In a patio door's edge, a sliding bar must carry two locking studs, 830 mm above and below the lever's axis, down 12 mm when the lever is lifted and back up when it is pressed. It runs in a channel 33.2 mm wide, whose floor is 4 mm in from the leaf's edge; lips, 25.2 mm apart, close it at 6.6 mm. The studs have M6 threads, and an M8 ball plunger, 200 mm above the axis, holds the bar at both ends. The bar passes a lock body 15.9 mm thick with a 1.9 mm cover, reaching from 68 mm above to 128 mm below the axis. Beside the cover, a 4 mm lever pin, 11 mm from the leaf's edge, swings 12.2 mm up and down. A second 4 mm pin moves out with the deadbolt, 65.6 mm below the axis, and must then block the lowered bar. Outdoors, greased; 2,000 a year.

A thin slide with local depth for threads and pins is a natural extrusion. It is 6063-T6, 1710 mm long, anodised because it rubs along its whole channel.

The slide is 32.6 x 2.1 mm, which leaves 0.3 mm at each side and under the lips. Between the lips, a boss thickens it to 8 mm, which gives the M6 studs a tapped hole of that length. A rib, 4.6 mm thick and 14.8 mm deep, runs beside the lock's cover.

A routed window, 216 mm tall, lets the bar slide 12 mm past the lock body with 4 mm to spare at either end.

Two notches in the rib meet the pins. The lever pin's is 17.4 mm tall, wider than the pin on purpose: the pin swings 24.4 mm in all and the bar moves only 12, so the pin pushes in the last part of its swing. The other notch is 5.4 mm tall. It faces the deadbolt's pin only when the bar is down, and then holds it there.

The part in FreeCAD (millimetres):

```python
"""Drive bar."""

from math import radians, sin

import FreeCAD as App
import Part
from FreeCAD import Vector

LEAF_T = 64
PLUNGER_D = 8
BACKSET = 30
CASE_T = 15.88
CASE_TOP = 68
CASE_BOTTOM = -128
CASE_DEEP = 10
COVER_T = 1.9
DEADBOLT_Y = -65.6
LOCK_PIN_D = 4
EAR_X = 19
LEVER_TURN = 40
DRIVE_L, DRIVE_W, DRIVE_X, DRIVE_T, DRIVE_BOSS, DRIVE_RIB, DRIVE_RIB_T, LIFT, DETENT_Y = 1710, 32.6, 4.2, 2.1, 12.2, 19, 4.6, 12, 200
LOCK_CAMS = (830, -830)
CASE_Z = CASE_DEEP / 2
SHOE_STROKE = EAR_X * sin(radians(LEVER_TURN))

RIB_Y = LEAF_T / 2 - CASE_Z - COVER_T - 0.2  # the drive bar's rib runs beside the lock's cover
DRIVE_WINDOW = (RIB_Y - LEAF_T / 2, CASE_T - CASE_Z + 0.4, CASE_BOTTOM - 4, CASE_TOP + LIFT + 4, 3.5)
NOTCH_X, DRIVE_NOTCHES = BACKSET - EAR_X - LOCK_PIN_D / 2 - 1, [(middle - w / 2, middle + w / 2) for middle, w in (
    (LIFT / 2, 2 * SHOE_STROKE - LIFT + LOCK_PIN_D + 1),  # for the drive pin, which pushes in all but the first 2 degrees of its swing
    (DEADBOLT_Y + LIFT - 0.2, LOCK_PIN_D + 1.4))]  # for the block pin
DRIVE_BORES = [*[(y, 6) for y in LOCK_CAMS], (DETENT_Y, PLUNGER_D)]


def patch(x, x0, x1, y0, y1):
    return Part.makeBox(DRIVE_RIB, x1 - x0, y1 - y0, Vector(x, LEAF_T / 2 + x0, y0))


profile = [Vector(x, y, -DRIVE_L / 2) for x, y in (
    (DRIVE_X, (LEAF_T - DRIVE_W) / 2),
    (DRIVE_X + DRIVE_T, (LEAF_T - DRIVE_W) / 2),
    (DRIVE_X + DRIVE_T, RIB_Y - DRIVE_RIB_T),
    (DRIVE_RIB, RIB_Y - DRIVE_RIB_T),
    (DRIVE_RIB, RIB_Y),
    (DRIVE_BOSS, RIB_Y),
    (DRIVE_BOSS, LEAF_T / 2 + PLUNGER_D),
    (DRIVE_X + DRIVE_T, LEAF_T / 2 + PLUNGER_D),
    (DRIVE_X + DRIVE_T, (LEAF_T + DRIVE_W) / 2),
    (DRIVE_X, (LEAF_T + DRIVE_W) / 2),
)]
drive = Part.Face(Part.makePolygon(profile + profile[:1])).extrude(Vector(0, 0, DRIVE_L))

for y, d in DRIVE_BORES:
    drive = drive.cut(
        Part.makeCylinder(d / 2, DRIVE_BOSS - DRIVE_X, Vector(DRIVE_X, LEAF_T / 2, y), Vector(1, 0, 0))
    )

*window, radius = DRIVE_WINDOW
opening = patch(DRIVE_X, *window)
corners = [e for e in opening.Edges if abs(e.tangentAt(e.FirstParameter).x) > 0.9]
drive = drive.cut(opening.makeFillet(radius, corners))

for low, high in DRIVE_NOTCHES:
    drive = drive.cut(patch(NOTCH_X, -DRIVE_W, 0, low, high))

result = drive.removeSplitter()
Part.show(result)
```
